Rear door of a clear camera case, under 3 bar of seawater. Datum: middle of its landing plane; x away from the case, z up, mm.

- Case: rim 70×52 outside, mouth 66.4×48.4, inner shoulder at x -4. Its hinge lugs fill y ±12.7 to ±20.7, on a 2 mm pin at x 0, z -29.6. A 2.14 mm knurl near the pin's end must grip in the door.
- Gasket: a silicone sleeve, 62.9×44.9 inside and 6.6 long, its nose at the shoulder. Its heel, 1.65 thick, must be gripped.
- Latch: a hook 26 wide, centred at y -6, pulls forward and slightly up at x 3.7, z 28.3, with 60 N. Out of the water, the gasket holds the door 0.3 mm off the case there.
- Camera: back 59×41 at x 1.8. Four foam pads, 5.5 across and 4 thick, push it forward at its corners. Its 36×27 screen must be readable and never touched.

100,000 a year.

The screen must be read through it, so I use clear polycarbonate, injection moulded.

The panel is 3.5 mm thick. Only the rim outside the gasket's ring is held, so it spans the case's mouth, 66.4 x 48.4 mm. At 3 bar it bows 0.075 x 0.3 x 48.4⁴ / (2300 x 3.5³) = 1.3 mm. It starts 0.9 mm from the camera, so over the screen I step the whole panel out by 0.8, to 1.7 mm, which leaves 0.4 mm at depth. A 3 mm panel would bow 2.0 mm, 0.3 mm too much, and touch the screen. The back edge is rounded by 5 mm, so that the latch's hook swings past it.

The ring, 63.6 x 45.6, stretches the sleeve by about 1% and reaches 3.6 mm into the mouth, just short of the shoulder. A 2 mm deep groove round its foot squeezes the heel. Outside the groove, the flat rim lands on the case and carries the water's load.

The latch's ridge is 25 mm wide and overhangs by 30 degrees, so that an upward pull can't slip off. Two gusseted lugs outside the case's take the hinge pin in 2.05 mm holes. Four pockets, 1.8 mm deep, locate the pads.

CAD program (CadQuery, mm):

```python
"""Door. The origin is 10.3 mm in front of the middle of the landing plane, so x is 10.3 more here than in the brief."""

from math import acos, atan2, cos, hypot, radians, sin, tan
import cadquery as cq

SIDES = (-1, 1)
taper = 1
fine_taper, floor_round = 0.6, 0.7
rim_x = 10.3
back_x = 16.5
collar_h = 52
collar_r = 7
mouth_h = 48.4
collar_w = 70
back_round = 5  # lets the latch's hook swing past
rib_angle = 20  # leads the camera in
door_t, groove_deep, ring_l, ring_h, ring_bore_h, ring_lead = 3.5, 2, 3.6, 45.6, 42.6, 0.45
screen = (40, 30, 1.5)
screen_panel, screen_step = (44, 34, 3.5), 0.8  # room for the panel to bow over the camera's screen
pad_d, pad_t, pad_x, pad_pitch = 5.5, 4, 10.8, (52, 35.5)
hinge, knuckle_r, gusset_top = (rim_x, -29.6), 2.4, (15.7, -23.2)
door_knuckle_y = 23
door_knuckle_w = 4
hook = (14, 28.3)
latch_y = -6
hook_h = 2
hook_angle = 30
ridge_w = 25
ridge_t = 2.6
door_draw, hook_play = 0.3, 0.05  # from the hook to home
pin_snug = 2.05


def outline(high):
    """Width, height and corner radius of an outline that runs parallel to the collar."""
    inset = (collar_h - high) / 2
    return collar_w - 2 * inset, high, collar_r - inset


def lean(length, angle=taper):
    return length * tan(radians(angle))


def block(x0, x1, size, angle=taper):
    """A rounded block along x that narrows from x0 to x1."""
    width, height, radius = size
    way = 1 if x1 > x0 else -1
    base = cq.Sketch().rect(width, height).vertices().fillet(radius)
    return (
        cq.Workplane(cq.Plane((x0, 0, 0), (0, way, 0), (way, 0, 0)))
        .placeSketch(base)
        .extrude(abs(x1 - x0), taper=angle)
    )


def plate(bar, y, thick, centre):
    """A slice of a bar along y, so thick at its centre, whose two faces have draft along x."""
    front = thick / 2 + lean(centre[0], fine_taper)
    back = thick / 2 - lean(back_x - centre[0], fine_taper)
    wedge = (
        cq.Workplane("XY")
        .polyline([(0, y - front), (back_x, y - back), (back_x, y + back), (0, y + front)])
        .close()
        .extrude(collar_h, both=True)
    )
    return bar.intersect(wedge)


def touch(centre, radius, foot, side):
    """The point where a straight flank from a foot meets a round end."""
    dx, dz = foot[0] - centre[0], foot[1] - centre[1]
    angle = atan2(dz, dx) + side * acos(radius / hypot(dx, dz))
    return centre[0] + radius * cos(angle), centre[1] + radius * sin(angle)


# a round end with straight flanks down to its feet
knuckle_foot = (rim_x, -collar_h / 2)
first = touch(hinge, knuckle_r, gusset_top, -1)
last = touch(hinge, knuckle_r, knuckle_foot, 1)
knuckle = (
    cq.Workplane("XZ")
    .moveTo(*first)
    .lineTo(*gusset_top)
    .lineTo(rim_x, gusset_top[1])
    .lineTo(*knuckle_foot)
    .lineTo(*last)
    .tangentArcPoint(first, relative=False)
    .close()
    .extrude(collar_w / 2, both=True)
)
ridge_x, crest = hook[0] - ridge_t, (hook[0] + lean(hook_h, hook_angle), hook[1] + hook_h)

door = block(rim_x, back_x, outline(collar_h)).faces(">X").edges().fillet(back_round)

# hinge knuckles, and the undercut ridge for the latch
for side in SIDES:
    door = door.union(plate(knuckle, side * door_knuckle_y, door_knuckle_w, hinge))
door = door.cut(
    cq.Workplane("XZ", origin=(hinge[0], 0, hinge[1]))
    .circle(pin_snug / 2)
    .extrude(collar_w / 2, both=True)
)
ridge = (
    cq.Workplane("XZ", origin=(-door_draw - hook_play, 0, 0))
    .polyline([(ridge_x, mouth_h / 2), (hook[0], mouth_h / 2), hook, crest, (ridge_x, crest[1] + 0.1)])
    .close()
    .extrude(collar_w / 2, both=True)
)
door = door.union(plate(ridge, latch_y, ridge_w, hook))

# gasket groove and ring, screen window, pad pockets
door = (
    door.cut(block(rim_x, rim_x + groove_deep, outline(mouth_h)))
    .union(block(rim_x + groove_deep, rim_x - ring_l, outline(ring_h), fine_taper))
    .cut(block(rim_x - ring_l, back_x - door_t, outline(ring_bore_h)))
)
door = (
    door.faces(cq.selectors.NearestToPointSelector((back_x - door_t, 0, 0)))
    .edges()
    .fillet(floor_round)
)
door = (
    door.cut(block(rim_x - ring_l, rim_x, outline(ring_bore_h + 2 * ring_lead), rib_angle))
    .union(block(back_x, back_x + screen_step, screen_panel, 45))
    .cut(block(back_x - door_t, back_x - door_t + screen_step, screen, 45))
)
pads = (
    cq.Workplane("YZ", origin=(pad_x, 0, 0))
    .rarray(*pad_pitch, 2, 2)
    .circle(pad_d / 2 + 0.1)
    .extrude(pad_t)
)

result = door.cut(pads)
```
